This part carries and separates all conductors inside a 2,996 mm steel trunking casing.

- Datum: h from the casing's inner back face, y from its centreline.
- Four aluminium bars, 10 × 4 mm on edge, at y = ±7.5 and ±22.5, h = 2.3 to 12.3. The neutral is at y = +22.5. Each side has a groove 1.4 wide and 0.7 deep at h = 4.6. Bars slide with heat.
- Insulating parts 9.8 mm wide enter around each bar from the front, down to h = 5.4.
- Three control strips, 2.5 × 1 mm, top face at h = 9.9, y = 0 and ±15. Each is anchored 14 mm from the casing's joint end by its tip, 2.5 × 1 mm, which is bent back under it and up. The joint's spring bridges, about 1.2 mm wide, press on it from the front, 22 mm from each end of the casing.
- Two 3 mm pins, 48 mm from the casing's joint end, y = ±15, 3.9 mm tall. Their last 2 mm taper to 1.9 mm at the tip.
- The next length's control strips begin 9 mm beyond the casing's other end.
- Outlet parts: side faces at y = ±28.8, hold-downs at h = 16.7.
- Joint keys reach h = 15.65 over the wall at y = +28. They must strike the opposite wall if the joint is reversed.
- Fault: bars push apart with 1.9 kN/m. Bars reach 70 °C, the casing 50 °C.
- 20,000 a year.

The fault load acts along the whole bar, so the support should too. That makes this a constant section: PC-ABS V0, extruded, sawn to 2,980 mm and drilled at one end.

Each bar stands between 1.9 mm seat walls whose lips enter its grooves with play, so it slides but can't lift. If one wall takes the full 1.92 N/mm at 5.1 mm above its root, the stress is about 16 MPa.

Channels 10.2 mm wide leave room for the parts that enter from the front. Between them, hollow ribs carry each control strip on a 1 mm web, under small nibs, and a 2.9 mm hole in the web takes its anchor.

Two 3.2 mm holes locate the rail on its pins at one end only. The plastic outgrows the steel by about 9 mm when hot, so the other end stays free. The outer wall at +y is 1.5 mm lower and lets the joint's keys pass one way round.

The model, in FreeCAD:

```python
"""Insulating rail.

X runs along it from its middle, with the joint end at -X. Y is the brief's y. Z = 0 is the casing's front face, at h = 18.9, so Z = h - 18.9.
"""

import math

import FreeCAD as App
import Part
from FreeCAD import Vector

LENGTH = 3000
POLES, POLE_PITCH = 4, 15
ROOT_R, CORNER_R = 0.4, 0.5  # the radii on the section's outline, and in its hollow ribs
CASING_D = 27.5
LIP_H = 8
SHEET = 0.6
BAR_T = 4
GROOVE_RISE, GROOVE_W, GROOVE_D, GROOVE_R = 2.3, 1.4, 0.7, 0.3
BUS_T = 1
BUS_TOP = -9
EYE_X = 9.5
EYE_L = 6.5
EYE_HOLE = 2.9
RAIL_END, RAIL_TOP, RAIL_WALL, CHANNEL_W = 10, -2.5, 1, 10.2
RAIL_FLOOR, GRIP_T = 2.2, 1.9
RAIL_PLAY = 0.2
NEUTRAL_DROP = 1.5
NIB_W, NIB_H = 0.45, 0.8
ANCHOR_HOLE = 3.2
ANCHOR_DEPTH = 2.7
SLIDE_PLAY = 0.1
PLATE_RIVET_X = 50
BACK_Z = LIP_H - CASING_D
RAIL_BACK = BACK_Z + SHEET
SEAT_Z = RAIL_BACK + RAIL_FLOOR
GROOVE_Z = SEAT_Z + SLIDE_PLAY + GROOVE_RISE
RAIL_W = (POLES - 1) * POLE_PITCH + CHANNEL_W + 2 * RAIL_WALL
BUS_SLOT = POLE_PITCH - CHANNEL_W - 2 * RAIL_WALL
RAIL_L = LENGTH - 2 * RAIL_END
POLE_YS = [((POLES - 1) / 2 - k) * POLE_PITCH for k in range(POLES)]
BUS_YS = [y - POLE_PITCH / 2 for y in POLE_YS[:-1]]
ANCHORS = [(PLATE_RIVET_X, y) for y in (BUS_YS[0], BUS_YS[-1])]


def both_sides(y, half):
    """The corners of a symmetrical stretch about y, from those of its +y half."""
    return [(y + d, z, r) for d, z, r in half] + [(y - d, z, r) for d, z, r in reversed(half)]


def bar(corners):
    """A bar as long as the rail, from its section's corners (y, z, radius); the rounded ones are square."""
    points = [Vector(-RAIL_L / 2, y, z) for y, z, r in corners]
    ends, arcs = [], []
    for i, p in enumerate(points):
        r = corners[i][2]
        if r == 0:
            ends.append((p, p))
            arcs.append(None)
            continue
        u = (points[i - 1] - p).normalize()
        v = (points[(i + 1) % len(points)] - p).normalize()
        start, end = p + u * r, p + v * r
        middle = p + (u + v) * (r * (1 - math.sqrt(0.5)))
        ends.append((start, end))
        arcs.append(Part.Arc(start, middle, end).toShape())
    edges = []
    for i, arc in enumerate(arcs):
        edges.append(Part.LineSegment(ends[i - 1][1], ends[i][0]).toShape())
        if arc:
            edges.append(arc)
    return Part.Face(Part.Wire(edges)).extrude(Vector(RAIL_L, 0, 0))


seat, lip, web = BAR_T + 2 * RAIL_PLAY, GROOVE_W - 2 * RAIL_PLAY, BUS_TOP - BUS_T
nib_z = BUS_TOP + RAIL_PLAY
low_top = RAIL_TOP - NEUTRAL_DROP

# a channel and a seat for each bar
channel = [
    (CHANNEL_W / 2, SEAT_Z, ROOT_R),
    (seat / 2 + GRIP_T, SEAT_Z, ROOT_R),
    (seat / 2 + GRIP_T, GROOVE_Z + lip / 2, 0),
    (seat / 2 - GROOVE_D, GROOVE_Z + lip / 2, GROOVE_R),
    (seat / 2 - GROOVE_D, GROOVE_Z - lip / 2, GROOVE_R),
    (seat / 2, GROOVE_Z - lip / 2, 0),
    (seat / 2, SEAT_Z, ROOT_R),
]
# slots for the bus strips, with nibs that they slide in under, and whose slopes centre the joint's bridges
slot = [
    (BUS_SLOT / 2 + RAIL_WALL, RAIL_TOP, ROOT_R),
    (BUS_SLOT / 2, RAIL_TOP, ROOT_R),
    (BUS_SLOT / 2, nib_z + NIB_H, 0),
    (BUS_SLOT / 2 - NIB_W, nib_z, 0),
    (BUS_SLOT / 2, nib_z, 0),
    (BUS_SLOT / 2, web, 0),
]

section = [
    (RAIL_W / 2, RAIL_BACK, ROOT_R),
    (RAIL_W / 2, low_top, ROOT_R),  # the neutral's low wall
    (RAIL_W / 2 - RAIL_WALL, low_top, ROOT_R),
]
for k, y in enumerate(POLE_YS):
    section += both_sides(y, channel)
    if k < len(BUS_YS):
        section += both_sides(BUS_YS[k], slot)
section += [
    (-RAIL_W / 2 + RAIL_WALL, RAIL_TOP, ROOT_R),
    (-RAIL_W / 2, RAIL_TOP, ROOT_R),
    (-RAIL_W / 2, RAIL_BACK, ROOT_R),
]
rail = bar(section)

# hollow ribs between the channels
hollow = [(BUS_SLOT / 2, SEAT_Z, CORNER_R), (BUS_SLOT / 2, web - RAIL_WALL, CORNER_R)]
for y in BUS_YS:
    rail = rail.cut(bar(both_sides(y, hollow)))

# holes for the pins that fix it, under the hollow ribs
for x, y in ANCHORS:
    rail = rail.cut(Part.makeCylinder(ANCHOR_HOLE / 2, ANCHOR_DEPTH, Vector(x - LENGTH / 2, y, RAIL_BACK)))

# holes through the webs for the bus strips' eyes
for y in BUS_YS:
    foot = Vector(EYE_X + EYE_L - LENGTH / 2, y, web - RAIL_WALL - CORNER_R)
    rail = rail.cut(Part.makeCylinder(EYE_HOLE / 2, CASING_D, foot))

result = rail
Part.show(result)
```
